Between its two wheels a robot's track belt sags on top and is pushed in from below by step edges. Rollers on the body's side back it. Zero is the shim on which each roller's screw is seated.
- Pin: shoulder screw, 6 mm across and 20 mm long, then a head 10 mm across and 4.5 mm high.
- Belt: from 1 mm before zero to 34 mm beyond; the tips of its inner lugs run 13.8 mm from the pin's axis.
- The roller should touch the lugs lightly at all times and turn freely, about 100 rpm.
- Worst load: 40 N from a step's edge.
- Dry dust, no lubrication. One design for all six places, 240 a year.

At 40 N and 100 rpm a plain bore on the steel shoulder is enough. The belt bears only near the roller's outer end, so only the 4 mm of bore under the full radius are counted: 40 N over 6 x 4 mm is 1.7 MPa, far below the 45 MPa or so at which PETG yields, and it lasts only while a step's edge passes. So there is no bearing to buy 240 times, and the roller is a single PETG print.

The running radius is 14.2 mm, 0.4 mm more than the distance to the lugs. The bore has 0.2 mm of play all round the pin, so the roller gives way by just as much; at 14 mm it would not be pressed on the lugs at all. The 14.2 mm leave 0.2 mm of press as each lug passes. Midway between two lugs, whose tips are 8.3 mm apart, it is still 0.4 mm short, so the touch is not unbroken; to close that gap too would take 14.6 mm and push the belt out 0.6 mm at every lug, which is no light touch. So the roller misses the contact at all times that is asked for, and the lead engineer must say whether a light touch at each lug will do.

The full radius is 7 mm long, followed by a 1 mm chamfer at its outer edge. From there the roller tapers to 8.5 mm radius at the inner end. It is printed on this small end; the cone leans only 20 degrees from upright and needs no support.

The bore is 6.4 mm. Its length of 19.6 mm on a 20 mm shoulder leaves 0.4 mm of end play, so the screw can be tightened hard without clamping the roller. A 14 mm recess takes most of the screw's head.

The model, in OpenSCAD:

```openscad
// Roller.

$fn = 192;

PLAY = 0.2;
LEAD_IN = 0.5;
ROLLER_R = 14.2;  // 13.8 to the lugs, the play round the pin, and 0.2 of press
ROLLER_SMALL_R = 8.5;
ROLLER_CONE = 15.6;
ROLLER_L = 23.6;
ROLLER_PIN_D = 6;
ROLLER_PIN_L = 20;

hole = ROLLER_PIN_D / 2 + PLAY;
seat = ROLLER_PIN_L - 2 * PLAY;

// Revolves an outline of (radius, z) about Z.
module spin(points) {
    rotate_extrude()
        polygon(points);
}

spin([
    [hole + LEAD_IN, 0],
    [ROLLER_SMALL_R, 0],
    [ROLLER_R, ROLLER_CONE],
    [ROLLER_R, ROLLER_L - 1],
    [ROLLER_R - 1, ROLLER_L],
    [7, ROLLER_L],
    [7, seat],
    [hole, seat],
    [hole, LEAD_IN]
]);
```
